Inside a small DC motor, a ring magnet of 9 mm diameter, 4 mm bore and 13 mm length, with its two poles on opposite sides, has to stand still on the axis while a winding cup of 9.4 mm bore turns round it and a 1.994 mm shaft turns through it. Distances run back from the mounting face: the steel front wall ends at 5 mm and has a 6.02 mm through bore, the front ball bearing's rear face lies in that bore at 2 mm (outer ring 6 mm, turning inner ring 2.9 mm across), the cup spans 5.5 to 25.5 mm, and the magnet must be centred on it, from 9 to 22 mm. The part also stops the bearing's outer ring against a 10 N push and takes the motor's 9.4 mNm reaction, warm from the winding; 30,000 are needed a year.

The part touches both poles at the magnet's front face, so steel would bridge them. Aluminium 6061-T6 does not, and turns easily from bar.

A 6.05 mm spigot presses into the 6.02 mm bore and is 3 mm long, so its end meets the bearing's outer ring. A 4.6 mm recess in that end clears the turning inner ring; it is 4 mm deep. Behind the wall, a pedestal 4 mm long sets the magnet at 9 mm. At 8 mm across it stays 0.7 mm clear of the cup.

The stem is 3.9 mm across, which leaves 0.05 mm a side for adhesive, and reaches 9 mm into the magnet. Over some 110 mm² the reaction is 9.4/1.95/110 = 0.04 MPa, so the bond has ample area. The 2.5 mm bore gives the shaft 0.25 mm all round. Small chamfers at both ends lead the part in.

CAD program (OpenSCAD, mm):

```openscad
// Magnet carrier. Origin on the shoulder that seats on the front wall; the spigot's end stops the front bearing's outer ring.

$fn = 96;

FRONT_WALL = 5;
EDGE = 0.1;
FRONT_BEARING_D = 6;
FRONT_BEARING_W = 3;  // its balls run 0.5 inside the seat
PILOT_H = 1;
FRONT_SEAT_D = FRONT_BEARING_D + 0.02;  // reamed; the ring is bonded in, so that nothing squeezes its raceway
MAGNET_BORE = 4;
SPIGOT_D = FRONT_SEAT_D + 0.03;  // press fit; the knurl, which keeps the grip after heat, is drawn plain
SPIGOT_L = FRONT_WALL + PILOT_H - FRONT_BEARING_W;
PEDESTAL_D = 8;
PEDESTAL_L = 4;
STEM_D = MAGNET_BORE - 0.1;  // bond line
STEM_L = 9;
CARRIER_BORE = 2.5;
RECESS_D = 4.6;
RECESS_L = 4;

module carrier() {
    rotate_extrude()
        polygon([
            // outside, from the stem's end up
            [CARRIER_BORE / 2, -PEDESTAL_L - STEM_L],
            [STEM_D / 2 - EDGE, -PEDESTAL_L - STEM_L],
            [STEM_D / 2, -PEDESTAL_L - STEM_L + EDGE],
            [STEM_D / 2, -PEDESTAL_L],
            [PEDESTAL_D / 2, -PEDESTAL_L],
            [PEDESTAL_D / 2, 0],
            [SPIGOT_D / 2, 0],
            [SPIGOT_D / 2, SPIGOT_L - EDGE],
            [SPIGOT_D / 2 - EDGE, SPIGOT_L],
            // recess and bore, from the spigot's end down
            [RECESS_D / 2, SPIGOT_L],
            [RECESS_D / 2, SPIGOT_L - RECESS_L],
            [CARRIER_BORE / 2, SPIGOT_L - RECESS_L],
        ]);
}

carrier();
```
